Staff push and lean on a cart's handle, and its load must reach the steel frame rather than the plastic cover. The handle's two legs sit on steel sleeves, 20 mm across and 35 long, held by M8 × 45 screws 312 mm apart; each sleeve bears on this part's rear face. The frame offers two upright 5 mm plates, 150 mm apart over their outsides, with a shelf 23 mm above the screws' line; the cover's inside is 2 mm behind the rear face and leaves 175 mm to each side of the middle. A person may put 500 N straight down on the middle of the handle, 115 mm behind that face. We build 300 a year.

Each sleeve brings 250 N down at 81 mm outside the frame, and a twist of about 250 × 0.121 = 30 N m, because the grip is far behind. One flat bar across both plates takes both. I cut it by laser from 12 mm S235, for welding into the frame.

It is 46 mm high, which puts its top edge against the shelf with the screws on its centre line. Bending at the plates is then about 5 MPa. The twist matters more: roughly 24 MPa beside the sleeves, still low for this steel. The ends taper to 22 mm, since bending falls to nothing at the screws, and are rounded to 8 mm.

The bar is 332 mm long, so 10 mm remains beyond each screw's centre. The two M8 threads go right through, and the screws engage 10 mm of them.

The model, in build123d:

```python
"""Handle bar."""

from build123d import *

HANDLE_X = 156
HANDLE_Z = 777
HANDLE_BAR, HANDLE_BAR_END_R = 12, 10
SHELF_Z = 800
SHELF = (170, 76, 12)


def outline(*points, plane=Plane.XY):
    """A polygon. A third number breaks that corner: a chamfer, or, if it is negative, a radius."""
    with BuildSketch() as sketch:
        Polygon(*[p[:2] for p in points], align=None)
        for x, y, size in (p for p in points if len(p) == 3):
            corner = sketch.vertices().sort_by_distance((x, y, 0))[0]
            chamfer(corner, size) if size > 0 else fillet(corner, -size)
    return plane * sketch.sketch


DOWN = (Align.CENTER, Align.CENTER, Align.MAX)


def drill(d, depth):
    """A hole down from each current location."""
    Cylinder(d / 2, depth, align=DOWN, mode=Mode.SUBTRACT)


HANDLE_BAR_HIGH = 2 * (SHELF_Z - HANDLE_Z)


def handle_bar_outline():
    half, root, end, r = HANDLE_BAR_HIGH / 2, SHELF[0] / 2 + 40, HANDLE_X + HANDLE_BAR_END_R, HANDLE_BAR_END_R
    with BuildSketch() as bar:
        side = (root, -half), (end, -r - 1, 2 - r), (end, r + 1, 2 - r), (root, half)
        add(outline(*side, *[(-p[0], -p[1], *p[2:]) for p in side]))
    return bar.sketch


with BuildPart() as bar:
    extrude(handle_bar_outline(), HANDLE_BAR)
    with Locations(*[(x, 0, HANDLE_BAR) for x in (-HANDLE_X, HANDLE_X)]):
        drill(8, HANDLE_BAR)

result = bar.part
```
